We need the outer shell for the hinged lid of a bench thermal cycler, 3,000 a year. It covers a press with a 105 °C plate and takes none of the press's pull. Lengths are from the knob's axis, heights from the top of the steel bridge.

- **Bridge:** carries the shell at 80.5 mm to each side, 4 and 55 mm behind the axis.
- **Knob:** 64 mm across, lower edge 9.5 mm up.
- **Inner frame:** its collar is 142 x 105 mm.
- **Release button:** 66 mm wide, from 31.5 to 5 mm down, its back 76 mm in front. Two ears, 3.5 mm wide and 11 mm high, push the shell forward with up to 185 N in all.
- **Hinge:** axis 76 mm behind and 28.5 mm down, base 90 mm wide. The lid opens 100 degrees. The housing's back wall stands 1 mm ahead of this axis, and the housing's top is 38.5 mm down. A tongue of the hinge base, 59 mm wide, runs down the back wall and stands 4.2 mm out with its screw heads.
- **Cable:** runs from under the tail to a plug in the middle of the back wall, 56 mm down. The plug is 14 mm wide and 6 mm high, and stands 9 mm out.

Users swab it with 70% ethanol.

Since the bridge takes the press's pull, the shell can be a 2.5 mm injection moulding. PC-ABS V0 suits a cover over a heater. It is painted.

Four bosses hang from the domed roof onto the bridge. Their screws enter from below, so none shows from above. An open collar surrounds the knob with about 1 mm of clearance and ends 2 mm below the knob's lower edge, which hides the works.

The notches for button and hinge run out at the rim, and the knob's opening is formed from above. The mould therefore needs no slides. The walls have 1.5 degrees of draft.

The button's ears bear on the front wall beside their notch, over about 2.9 mm each: 185 N / (2 x 2.9 x 11 mm²) = 2.9 MPa. That doesn't crush the wall, but it would bend a plain one. That hangs from the roof, 24 mm above the middle of the ears, and about 27 mm of its width shares the load of one ear: 6 x 92.5 N x 24 mm / (27 x 2.5² mm³) = 79 MPa. PC-ABS yields at about 55 MPa, so a plain front wall is too weak. A rib therefore stands inside at each end of the notch, from the roof to the ears' lower edge, 29 mm below the bridge's top. A rib straight back would only pass the bending on to the roof, which is just as thin. So each rib slants from the front wall, 39 mm from the middle, to the side wall, 30 mm behind the front wall. It clears the ear by 0.7 mm. Rib, front wall and side wall then each bear the push in their own plane. The rib is 55.3 mm long and takes 92.5 N x 55.3 / 30 = 171 N along its length. At the roof, where the drafts leave it 53 mm long and 1.6 mm thick, this bends it to 171 N x 24 mm / (1.6 x 53² / 6 mm³) = 5.5 MPa. The front wall still bends over the 2.6 mm from the middle of the ear's seat to the rib: 6 x 92.5 N x 2.6 mm / (11 x 2.5² mm³) = 21 MPa.

Ribs inside the side and back walls end about 0.4 mm short of the inner frame's collar, which soon backs them when someone pushes on the lid. A 102 mm wide tail covers the hinge. Its underside is cut away to clear the back wall by 2 mm when open.

The model, in build123d:

```python
"""Lid shell, as it stands when shut: x runs across, y back and z up. The knob's axis is at y = 88, the top of the bridge at z = 229.5."""

import math
from build123d import *

sin, cos, tan = (lambda a, f=f: f(math.radians(a)) for f in (math.sin, math.cos, math.tan))
SIDES = (-1, 1)


def pairs(x, *others):
    """Places left and right of the middle."""
    return [(s * x, other) for other in others for s in SIDES]


WALL, DRAFT, GAP = 2.5, 1, 0.3
BOSS = 6.4
PILOT = 2.3
WIDTH = 256
BACK = 163
BLOCK_Y = 88
SOCKET_CUT = (16, 6.5)
LID_W, LID_FRONT, LID_BACK, LID_R, LID_DRAFT, RIM = 176, 9, 158, 9, 1.5, 194
DOME_R, APEX_Y, APEX_Z = 500, 134, 248.5
TAIL_W = 102
TAIL_Y, TAIL_Z, TAIL_SLOPE = 188, 210, 50
SIDE_RIBS, BACK_RIB_X = (51, 132.5), 63
FRAME_Z = 194.5
OPENING = (138, 101)
FRAME_WALL = 2
BRIDGE_Z = 227.5
BRIDGE_T = 2
SHELL_SCREWS = pairs(80.5, 92, 143)
HINGE_Y = 164
HINGE_Z = 201
OPEN = 100
BUTTON_W = 66
BUTTON_Z = (198, 224.5)
EAR_FOOT = 200.5  # lower edge of the button's ears
BRACE_X, BRACE_Y = (39, 85.5), (12, 42)  # middle line of the slanting ribs, from front wall to side wall
KNOB_D = 64
KNOB_Z = 239


def peg(d, h, draft=0.5):
    """A drafted boss or core pin, d across at its root on z = 0; a negative h hangs it."""
    return Solid.make_cone(d / 2, d / 2 - abs(h) * tan(draft), abs(h), Plane((0, 0, 0), z_dir=(0, 0, h)))


def slab(length, width, h, r=0, draft=0):
    """A block with its root on z = 0; a negative h hangs it."""
    with BuildPart() as block:
        with BuildSketch():
            RectangleRounded(length, width, r) if r else Rectangle(length, width)
        extrude(amount=abs(h), taper=draft)
    return block.part if h > 0 else block.part.mirror(Plane.XY)


def across(width, *profile):
    """A prism along x from its (y, z) corners."""
    with BuildPart() as prism:
        with BuildSketch(Plane.YZ):
            Polygon(*profile, align=None)
        extrude(amount=width / 2, both=True)
    return prism.part


def grown(size, by):
    return size[0] + 2 * by, size[1] + 2 * by


def lid_body(inset=0):
    tail = Plane((0, TAIL_Y, TAIL_Z), (1, 0, 0), (0, -sin(TAIL_SLOPE), -cos(TAIL_SLOPE)))
    with BuildPart() as body:
        with BuildSketch(Plane.XY.offset(RIM)) as plan:
            with Locations((0, (LID_FRONT + LID_BACK) / 2)):
                RectangleRounded(LID_W - 2 * inset, LID_BACK - LID_FRONT - 2 * inset, LID_R - inset)
            with Locations((0, TAIL_Y - 20)):
                RectangleRounded(TAIL_W - 2 * inset, 40 - 2 * inset, 5 - inset)
            fillet([v for v in plan.vertices() if abs(v.Y + inset - LID_BACK) < 1 and abs(v.X) < TAIL_W / 2 + 1], 5 + inset)
        extrude(amount=APEX_Z - RIM + 1, taper=LID_DRAFT)
        with Locations((0, APEX_Y, APEX_Z - DOME_R)):
            Sphere(DOME_R - inset, rotation=(90, 0, 0), mode=Mode.INTERSECT)
        split(bisect_by=tail.offset(inset))
        if not inset:
            fillet([e for e in body.faces().filter_by(GeomType.SPHERE)[0].edges() if e.center().Y < LID_BACK - 8], 2)
    return body.part


def at_back_wall(reach, gap=0):
    """The point of the lid, so far behind the hinge, that comes to the back wall when it is open."""
    return HINGE_Y + reach, HINGE_Z + (BACK + gap - HINGE_Y - reach * cos(OPEN)) / sin(OPEN)


def tail_relief():
    # Clears the housing's back edge as the lid swings
    return across(WIDTH, (HINGE_Y + 5, RIM - 1), (HINGE_Y + 40, RIM - 1), at_back_wall(40, 2), at_back_wall(9, 2), (HINGE_Y + 8.4, HINGE_Z - 3))


def shell_notches():
    """For the button, for the hinge base's tongue, and for the lid's cable and its plug."""
    return [Pos(0, LID_FRONT - 20, RIM - 1) * slab(BUTTON_W + 1.4, 48, BUTTON_Z[1] + 1.7 - RIM, draft=0.5), Pos(0, TAIL_Y + 10, RIM) * slab(TAIL_W - 11, 50, TAIL_Z + 2 - RIM, draft=DRAFT),
            Pos(0, TAIL_Y + 5, RIM) * slab(SOCKET_CUT[0] + 4, 50, TAIL_Z + 14 - RIM, draft=DRAFT)]


def knob_hole():
    return Pos(0, BLOCK_Y, APEX_Z + 1) * peg(KNOB_D + 2.5, KNOB_Z - 4 - APEX_Z, DRAFT)


frame_x, frame_y = grown(OPENING, FRAME_WALL + GAP)
rib_h = FRAME_Z + WALL + 1 - APEX_Z
brace_x, brace_y = BRACE_X[1] - BRACE_X[0], BRACE_Y[1] - BRACE_Y[0]
slant = math.degrees(math.atan2(brace_y, brace_x))
with BuildPart() as inside:
    with Locations(*[(x, y, APEX_Z) for x, y in pairs((frame_x + LID_W) / 4 - 0.4, *SIDE_RIBS)]):
        add(slab((LID_W - frame_x) / 2, 1.9, rib_h, draft=0.5))
    with Locations(*[(x, y, APEX_Z) for x, y in pairs(BACK_RIB_X, (BLOCK_Y + frame_y / 2 + LID_BACK) / 2 - 0.4)]):
        add(slab(1.9, LID_BACK - BLOCK_Y - frame_y / 2, rib_h, draft=0.5))
    with Locations(*[Location((s * sum(BRACE_X) / 2, sum(BRACE_Y) / 2, APEX_Z), (0, 0, s * slant)) for s in SIDES]):
        add(slab(math.hypot(brace_x, brace_y) + 12, 1.9, EAR_FOOT - APEX_Z, draft=0.5))  # these bear the push of the button's ears
    with Locations(*[(x, y, APEX_Z) for x, y in SHELL_SCREWS]):
        add(peg(BOSS, BRIDGE_Z + BRIDGE_T - APEX_Z))
    with Locations((0, BLOCK_Y, APEX_Z)):
        add(peg(KNOB_D + 6.2, KNOB_Z - 2 - APEX_Z))
    add(lid_body(WALL / 2), mode=Mode.INTERSECT)
with BuildPart() as shell:
    add(lid_body())
    add(lid_body(WALL), mode=Mode.SUBTRACT)
    add(inside.part)
    add([tail_relief(), knob_hole(), *shell_notches()], mode=Mode.SUBTRACT)
    with Locations(*[(x, y, BRIDGE_Z + BRIDGE_T) for x, y in SHELL_SCREWS]):
        add(peg(PILOT, 8.3), mode=Mode.SUBTRACT)

result = shell.part
```
